- This shaft carries an actuator's switch cams and position dial round with the output, and is the axle of the sun gear. 3,000 a year.
- Heights run up from the output carrier's top face. The carrier has a 7.5 mm hole, 14 mm deep, and must turn the shaft.
- Sun gear: two bushes of 8 mm bore, between 0.2 and 32.2 mm. It turns five times as fast as the shaft. A 1.6 mm washer lies on it, and the shaft must keep both from rising.
- Upper bearing: an 8 mm bush from 53.5 to 61 mm.
- Four cams with 8.05 mm bores, from 61.65 to 100.55 mm, each set to any angle on assembly.
- Dial: 1 mm sheet with a 4.5 mm hole, underside at 130 mm, removable from above.
- Worst load: with 160 Nm at the output, the sun's worm wheel pushes sideways with 1,240 N at 25.5 mm.
- Dry above the gears; -30 to 70 °C.

The cams need almost no torque. The sideways push of the worm wheel sets the strength.

Taken as resting freely at both ends, the shaft loads the upper bush with 1,240 N × 25.5/57.25 = 552 N. The weakest place is the clip groove above the sun, 7 mm across: 552 N × 23.3 mm/33.7 mm³ = 380 MPa. Mild steel would yield, so it is 42CrMo4, turned from bar and blackened against rust.

- **Foot.** 7.53 mm for a 7.5 mm hole: a press fit turns the shaft without key or pin. The step up to 8 mm stops it at the carrier's face.
- **Body.** One 8 mm diameter runs from there to the top, so sun, bush and cams all slide on from above. It has no flats, and set screws can hold the cams at any angle.
- **Groove.** It starts at 34 mm, 0.2 mm above the washer, so the sun stays free.
- **Top.** An M4 thread, 10 mm deep, takes the dial's screw.

The part in OpenSCAD (millimetres):

```openscad
// Camshaft. Heights run up from the actuator's mounting face, 48 mm below the output carrier's top face.

$fn = 96;

TIGHT = 0.03;
WASHER_T = 1.6;
CARRIER_TOP = 48;
SHAFT_D = 8;
SUN_L = 32;
PLAY = 0.2;
GEAR_Z = CARRIER_TOP + PLAY;
CAMSHAFT_Z = 36;
CAMSHAFT_FOOT = 7.5;
DIAL_Z = 178;
eps = 0.01;

// Revolves (r, z) points about z.
module turned(profile) {
    rotate_extrude() polygon(profile);
}

// A tapped hole down from z = 0, ending in the drill's point.
module drilled(d, depth, tap, tapped) {
    turned([[0, eps], [tap / 2, eps], [tap / 2, -tapped], [d / 2, -tapped],
            [d / 2, -depth], [0, -depth - 0.18 * d]]);
}

module tube(bore, d, start, end) {
    turned([[bore / 2, start], [d / 2, start], [d / 2, end], [bore / 2, end]]);
}

module shaft(profile) {
    turned([[0, profile[0][1]], each profile, [0, profile[len(profile) - 1][1]]]);
}

CLIP_Z = GEAR_Z + SUN_L + WASHER_T + PLAY;
CAMSHAFT = [
    [CAMSHAFT_FOOT / 2 - 0.5, CAMSHAFT_Z],
    [(CAMSHAFT_FOOT + TIGHT) / 2, CAMSHAFT_Z + 1],
    [(CAMSHAFT_FOOT + TIGHT) / 2, CARRIER_TOP],
    [SHAFT_D / 2, CARRIER_TOP],
    [SHAFT_D / 2, DIAL_Z - 0.5],
    [SHAFT_D / 2 - 0.5, DIAL_Z]
];

difference() {
    shaft(CAMSHAFT);
    tube(7, 9, CLIP_Z, CLIP_Z + 1);
    translate([0, 0, DIAL_Z]) drilled(3.3, 12, 4, 10);
}
```
